- Closes the electronics end of a robot joint against dust (IP50) and carries off the driver's heat. Heights z from the joint's rear face, angles from +x.
- Housing: Ø67.96 spigot, z 17.5–20, then a Ø70 step.
- Motor plate: Ø67.8, rear face z 15. M2×16 screws go through it on a Ø64 circle at 0°, 120°, 180°, 270°, tips z 21.3.
- Driver board: Ø66.4, cut away R3.8 round those screws, rear face z 10.2. Six transistors, x 15.3–23.2, y −9.7 to 9.7, end at z 9.2; a soft pad 2 thick, pressed by 0.45, lies on them. A motor plug on the +y side hangs to z 4.9.
- Sockets: two 14.6×5.4 at (0, −16.7) and (0, −23.5), to z 0.2; one 8×6.8 at (−19.3, 2.4), to z 1.
- Port gaskets: two, self-adhesive silicone 0.5 thick, on the cover's floor at z 1.5. They reach 0.9 past the ports' edges and grip the sockets by 0.15 a side.
- Cable tube: Ø19.8, ends z 0.3, turns at 41 rpm.
- Handling loads only; 1,500 a year.

Heat and dust set this shape. Aluminium 6061-T6 conducts well, and a turned cup with a milled inside gives the cover and its heat sink in one piece. It is then anodised.

The sink is a block left standing to z 7.65. That leaves 1.55 mm to the transistors, the pressed height of the pad. Round it the inside goes down to a 1.5 mm floor, which clears the motor plug.

Four 6 mm bosses bear on the motor plate. The skirt stops 0.1 mm short of the housing, so the screws clamp the bosses and not the rim. The boss at 120° breaks the even spacing and keys the cover.

The collar round the tube has a 20.8 mm bore, 0.5 mm clear a side, with a groove for a 1.5 mm O-ring as dust seal. The sockets pass two ports with 0.5 mm of play all round. The gaskets on the floor close these gaps against dust.

The model, in CadQuery:

```python
"""Rear cover."""

from math import cos, hypot, radians, sin
import cadquery as cq

BODY_D = 70
EDGE = 0.3  # edge break and lead-in
SKIRT_Z = 4
COVER_Z = 20
SPIGOT_D = 68
REAR_PCD = 64
REAR_HOLE_D = 2.4
PLATE_Z = 15
PLATE_RECESS_Z = 17.8
SKIRT_TOP_Z = COVER_Z - 0.1  # the skirt stays clear of the housing, so that the screw bosses bear
REAR_FACE_D, FLOOR_T, LEDGE_Z, COVER_CORNER_R = 57, 1.5, 5, 3.2  # the rear face and the cover's inside
COVER_BOSS_D = 6
COVER_SEAT_D = 4.2
COVER_SEAT_Z = 5.3
COVER_COLLAR_D = 25
COVER_BORE_D = 20.8
DUST_GROOVE_D = 22.3
DUST_GROOVE_W = 2
SINK_X = 14.5
SINK_W = 22
PAD_SIZE = (9.5, 21, 2)
PAD_SQUEEZE = 0.45
PORT_PLAY = 0.5
PORT_R = 1.6
ENCODER_T = 1
STANDOFF_L = 5
DRIVER_T = 1.6
ENCODER_Z = PLATE_RECESS_Z - ENCODER_T
DRIVER_Z = ENCODER_Z - STANDOFF_L - DRIVER_T
FET_SIZE = (3.3, 3.3, 1)
SINK_Z = DRIVER_Z - FET_SIZE[2] - PAD_SIZE[2] + PAD_SQUEEZE
BUS_SOCKET_SIZE, BUS_SOCKET_Y = (14.6, 5.4, 10), (-16.7, -23.5)  # XT30 (2+2), in and out
BACKUP_SOCKET_SIZE, BACKUP_AT = (8, 6.8, 9.2), (-19.3, 2.4)  # CLIK-Mate 2.0 for the encoder's battery
BUS_PORT = (0, sum(BUS_SOCKET_Y) / 2), (BUS_SOCKET_SIZE[0] + 2 * PORT_PLAY, BUS_SOCKET_SIZE[1] + BUS_SOCKET_Y[0] - BUS_SOCKET_Y[1] + 2 * PORT_PLAY)  # centre, size
BACKUP_PORT = BACKUP_AT, (BACKUP_SOCKET_SIZE[0] + 2 * PORT_PLAY, BACKUP_SOCKET_SIZE[1] + 2 * PORT_PLAY)
COVER_SCREW_ANGLES = [0, 120, 180, 270]


def on_circle(pcd, angles):
    return [(pcd / 2 * cos(radians(a)), pcd / 2 * sin(radians(a))) for a in angles]


DUST_GROOVE_Z = (LEDGE_Z - DUST_GROOVE_W) / 2
COVER_SECTION = [
    (COVER_BORE_D / 2, EDGE), (COVER_BORE_D / 2 + EDGE, 0),
    (REAR_FACE_D / 2, 0), (BODY_D / 2, SKIRT_Z),
    (BODY_D / 2, SKIRT_TOP_Z - EDGE), (BODY_D / 2 - EDGE, SKIRT_TOP_Z),
    (SPIGOT_D / 2 + EDGE, SKIRT_TOP_Z), (SPIGOT_D / 2, SKIRT_TOP_Z - EDGE),
    (SPIGOT_D / 2, PLATE_Z), (REAR_FACE_D / 2, PLATE_Z), (REAR_FACE_D / 2, SINK_Z),
    (COVER_COLLAR_D / 2 + 1, SINK_Z), (COVER_COLLAR_D / 2 + 1, LEDGE_Z),
    (COVER_BORE_D / 2 + EDGE, LEDGE_Z), (COVER_BORE_D / 2, LEDGE_Z - EDGE),
]


def sink_block(x):
    return cq.Workplane("XY").box(BODY_D, SINK_W, PLATE_Z, centered=(False, True, False)).translate((x, 0, 0))


def cover_room(floor, sink=False):
    """The room inside the cover's skirt, between its screw bosses."""
    wall_r = SPIGOT_D / 2
    room = cq.Workplane("XY", origin=(0, 0, floor)).circle(wall_r).extrude(PLATE_Z - floor)
    boss = cq.Workplane("XY").center(REAR_PCD / 2, 0).circle(COVER_BOSS_D / 2).extrude(PLATE_Z)
    for angle in COVER_SCREW_ANGLES:
        room = room.cut(boss.rotate((0, 0, 0), (0, 0, 1), angle))
    if sink:
        room = room.cut(sink_block(SINK_X))
    return (
        room.edges("|Z")
        .filter(lambda e: hypot(e.Center().x, e.Center().y) > wall_r - 0.01)
        .fillet(COVER_CORNER_R)
    )


def cover_well():
    """The deepest part of the cover, round the collar and the heat sink."""
    return (
        cq.Workplane("XY", origin=(0, 0, FLOOR_T))
        .circle(REAR_FACE_D / 2)
        .circle(COVER_COLLAR_D / 2)
        .extrude(PLATE_Z - FLOOR_T)
        .cut(sink_block(0))
        .edges("|Z")
        .fillet(COVER_CORNER_R)
    )


def cover_port(centre, size):
    return cq.Workplane("XY").center(*centre).rect(*size).extrude(PLATE_Z).edges("|Z").fillet(PORT_R)


dust_groove = cq.Workplane("XY", origin=(0, 0, DUST_GROOVE_Z)).circle(DUST_GROOVE_D / 2).extrude(DUST_GROOVE_W)
screws = on_circle(REAR_PCD, COVER_SCREW_ANGLES)
screw_seats = cq.Workplane("XY").pushPoints(screws).circle(COVER_SEAT_D / 2).extrude(COVER_SEAT_Z)
screw_holes = cq.Workplane("XY").pushPoints(screws).circle(REAR_HOLE_D / 2).extrude(PLATE_Z)

result = (
    cq.Workplane("XZ")
    .polyline(COVER_SECTION)
    .close()
    .revolve(360, (0, 0, 0), (0, 1, 0))
    .cut(dust_groove)
    .cut(cover_room(SINK_Z))
    .cut(cover_room(LEDGE_Z, sink=True))
    .cut(cover_well())
    .cut(cover_port(*BUS_PORT))
    .cut(cover_port(*BACKUP_PORT))
    .cut(screw_seats)
    .cut(screw_holes)
)
```
